- The moving piece of a gas spring's filling valve. A nozzle pin or incoming gas opens it; a spring and the stored gas shut it.
- Datum: the floor of a 3.5 mm chamber. A 60° seat, 3 mm across at the floor, leads down to a 1.5 mm passage.
- The passage opens into a key socket. The key reaches to 11.5 mm below the datum and must not touch this part. The nozzle's pin reaches to 10.5 mm below.
- Three tabs close the chamber 4.48 mm above the datum and reach to 0.85 mm from the axis.
- Spring: 3 mm outside, 2.4 mm inside, 3.5 mm long when the valve is shut; it may be shortened by 1 mm.
- Seat seal: O-ring 1.2 x 0.8 mm, to be squeezed 10 to 30%.
- Nitrogen at 180 bar when opened by hand, peaks of 630 bar when shut.
- 20,000 a year.

All its working faces are round and share one axis, so the poppet is turned from 303 stainless bar, which cuts well at this size and doesn't rust.

The 1 mm stem ends 11.3 mm below the datum, 0.2 mm behind the key's reach. The nozzle's pin then pushes it 0.8 mm, which is also the lift at which the 2.2 mm tail meets the tabs. Opening by hand at 180 bar takes about 18 MPa x 5.1 mm² = 90 N, or about 115 MPa in the stem.

A 60° cone, 2 mm across at its edge, stops on the metal seat. This keeps the O-ring's squeeze between 10 and 20%, however high the pressure. The O-ring sits on a 1.3 mm neck, 0.9 mm long, and a 0.15 mm lip keeps it there while gas rushes past.

The head is 3.1 mm across: wide enough for the spring, with 0.2 mm all round for gas. The tail guides the spring from inside.

CAD program (FreeCAD, mm):

```python
"""Poppet, stem down. Its origin is the edge of its cone, 0.87 mm below the chamber's floor when shut.

SOCKET_L, STEM_Z and CHAMBER_Z are heights from the valve body's outer end, where the key enters.
"""

import FreeCAD as App
import Part
from FreeCAD import Vector
from math import radians, tan

SOCKET_L = 3
CHAMBER_Z = 14.5
POPPET_SEAT_D, POPPET_CONE = 3, 60  # the O-ring seals on this cone; the poppet's lip stops on it and sets the squeeze
STEM_D, STEM_Z = 1, SOCKET_L + 0.2  # the tip lies just behind the key's reach
POPPET_LIP_D, POPPET_LIP_L = 2, 0.15  # keeps the O-ring in its groove
POPPET_NECK_D, POPPET_NECK_L = 1.3, 0.9
POPPET_D, POPPET_HEAD_L, POPPET_LIFT = 3.1, 0.8, 0.8
TAIL_D = 2.2  # guides the spring, and meets the tabs at full lift
SPRING_L = 3.5


def cone_length(d, angle, small_d=0):
    """Length of a drill's point or a countersink between two diameters."""
    return (d - small_d) / 2 / tan(radians(angle / 2))


POPPET_Z = CHAMBER_Z - cone_length(POPPET_SEAT_D, POPPET_CONE, POPPET_LIP_D)
STEM_L, STEM_ROOT = POPPET_Z - STEM_Z, cone_length(POPPET_LIP_D, POPPET_CONE, STEM_D)
NECK_TOP = POPPET_LIP_L + POPPET_NECK_L
SPRING_Z = NECK_TOP + POPPET_HEAD_L
TAIL_TOP = SPRING_Z + SPRING_L - POPPET_LIFT

stem, lip, neck, head, tail = STEM_D / 2, POPPET_LIP_D / 2, POPPET_NECK_D / 2, POPPET_D / 2, TAIL_D / 2
points = [(0, -STEM_L), (stem, -STEM_L), (stem, -STEM_ROOT), (lip, 0), (lip, POPPET_LIP_L),
          (neck, POPPET_LIP_L), (neck, NECK_TOP), (head, NECK_TOP), (head, SPRING_Z),
          (tail, SPRING_Z), (tail, TAIL_TOP), (0, TAIL_TOP), (0, -STEM_L)]
profile = Part.Face(Part.makePolygon([Vector(x, 0, z) for x, z in points]))
poppet = profile.revolve(Vector(0, 0, 0), Vector(0, 0, 1), 360)

result = poppet
Part.show(result)
```
